The fixed axle of a geared track hub is yours. Distances run outward from the outer face of the 20 mm plate it mounts on.

- The plate has a 70 mm bore and six 11 mm holes on a 108 mm circle. The motor behind it has a 70 mm recess on the same axis and should be centred too.
- The turning hub runs on two taper bearings, 80 × 110 × 20 mm, at 26 to 46 and 51 to 71 mm. A 90 × 120 × 14 mm seal sits directly inboard of them.
- The motor's drive shaft passes through, 18 mm thick, in a 15 × 32 × 9 mm ball bearing at −3 to 6 mm, with a 7 mm wide seal of the same diameters inboard.
- A gear carrier seats on the end at 72 mm, with six M8 screws on a 60 mm circle and three 8 mm dowels on a 54 mm circle.

Track and ground load it with up to 11 kN at 65 mm, and a turn adds 0.7 kN sideways at 137 mm radius; the carrier passes on 640 N m. Oil inside, mud outside. 200 a year.

Stiffness and true seats matter more than strength: 11 kN acting 39 mm beyond the inner bearing's shoulder, with the sideways push added, bends the 80 mm seat to only about 11 MPa. C45 bar is enough. It is turned, with both bearing seats in one chucking, and the outside is painted with the seats masked.

A 136 mm flange, 12 mm thick, bolts to the plate. Its six holes are tapped M10, so the screws come from the motor's side. Each holds about 2 kN against the torque by friction. The spigot is 25 mm long, so it passes through the plate and centres the motor with its last 5 mm.

The bore is 32 mm for the input bearing and its seal, then 24 mm, which leaves 3 mm round the shaft. The end face is tapped M8 in six places. Three reamed dowel holes take the torque, 7.9 kN each, and they are placed within 0.02 mm so that the carrier's holes meet them.

The part in build123d (millimetres):

```python
"""Spindle. Its z runs outward from the spigot's inboard end, 25 mm inboard of the plate's outer face.

Places such as INPUT_AT count from the vehicle's middle plane, where that face lies at BEAM_IN = 270.
"""

from math import cos, hypot, radians, sin
from build123d import *

EDGE = 0.5  # lead-in of turned edges
SLIP = 0.05  # play of a pilot
SEAT = 0.01  # a ball bearing is this much tight on its shaft and in a fixed housing
GRIP = 0.03  # pins, needle cups and taper cones are this much tight
PITCH = {3: 0.5, 4: 0.7, 5: 0.8, 6: 1, 8: 1.25, 10: 1.5, 16: 2, 20: 2.5}
TAP_DRILL = {3: 2.5, 4: 3.3, 5: 4.2, 6: 5, 8: 6.8, 10: 8.5, 16: 14, 20: 17.5}
TRACK_Y = 335
ACCESS_ANGLES = [group + step for group in (0, 120, 240) for step in (40, 80)]
BEAM_W = 130
BEAM_IN = TRACK_Y - BEAM_W / 2
DRIVE_PLATE_T = 20
DRIVE_PLATE_IN = BEAM_IN - DRIVE_PLATE_T
B6002 = (15, 32, 9)
B32916 = (80, 110, 20)
PLANET_ANGLES = (0, 120, 240)
SPIGOT_D = 70
SPIGOT_L = 5
SEAL_D = 90
SEAL_W = 14
SPINDLE_AT, SPINDLE_FLANGE, SPINDLE_BOLT_R, SPINDLE_ANGLES = DRIVE_PLATE_IN - SPIGOT_L, 12, 54, range(30, 360, 60)
SEAL_AT = BEAM_IN + SPINDLE_FLANGE
CONE_AT, CONE_GAP, SHIM_T = SEAL_AT + SEAL_W, 5, 1  # the shim is picked to leave the tapers without play
SPINDLE_END = CONE_AT + 2 * B32916[2] + CONE_GAP + SHIM_T
INPUT_AT = 267
INPUT_END = INPUT_AT + B6002[2]
SPINDLE = ([(SPIGOT_D - SLIP, BEAM_IN - SPINDLE_AT), (136, SPINDLE_FLANGE), (SEAL_D, SEAL_W), (B32916[0] + GRIP, SPINDLE_END - CONE_AT)],
           [(B6002[1] - SEAT, INPUT_END - SPINDLE_AT), (24, SPINDLE_END - INPUT_END)])
FIXED_SCREW_R = 30
FIXED_THREAD = 17
DOWEL_R = 27
DOWEL = (8, 20)


def polar(r, angle):
    return r * cos(radians(angle)), r * sin(radians(angle))


def circle_of(r, angles, z=0):
    return [(*polar(r, a), z) for a in angles]


def length(rows):
    return sum(step for _, step in rows)


def contour(rows, way=1, start=0):
    """The corners (r, z) of a stepped outside (way 1) or bore (way -1), its edges chamfered."""
    points, z = [], start
    for k, (d, step) in enumerate(rows):
        steps = [way * (d - rows[j][0]) / 2 if 0 <= j < len(rows) else EDGE for j in (k - 1, k + 1)]
        near, far = [rise if rise < 2 * EDGE else EDGE for rise in steps]
        r = d / 2
        points += [(r - way * near, z), (r, z + near)] if near > 0 else [(r, z)]
        z += step
        points += [(r, z - far), (r - way * far, z)] if far > 0 else [(r, z)]
    return [p for p, q in zip(points, [None] + points) if q is None or hypot(p[0] - q[0], p[1] - q[1]) > 1e-6]


def half_section(outside, bore=None):
    """The half section of a turned piece along z from 0."""
    inner = contour(bore, -1)[::-1] if bore else [(0, length(outside)), (0, 0)]
    with BuildSketch(Plane.XZ) as section:
        Polygon(*contour(outside), *inner, align=None)
    return section.sketch


def tapped_hole(d, thread):
    """A blind thread, drilled two pitches deeper."""
    CounterBoreHole(TAP_DRILL[d] / 2, d / 2, thread, thread + 2 * PITCH[d])


end = length(SPINDLE[0])
with BuildPart() as spindle:
    revolve(half_section(*SPINDLE), Axis.Z)
    with Locations(circle_of(SPINDLE_BOLT_R, SPINDLE_ANGLES)):
        Hole(10 / 2)
    with Locations(circle_of(FIXED_SCREW_R, ACCESS_ANGLES, end)):
        tapped_hole(8, FIXED_THREAD)
    with Locations(circle_of(DOWEL_R, PLANET_ANGLES, end)):
        Hole(DOWEL[0] / 2, DOWEL[1] / 2 + 2)

result = spindle.part
```
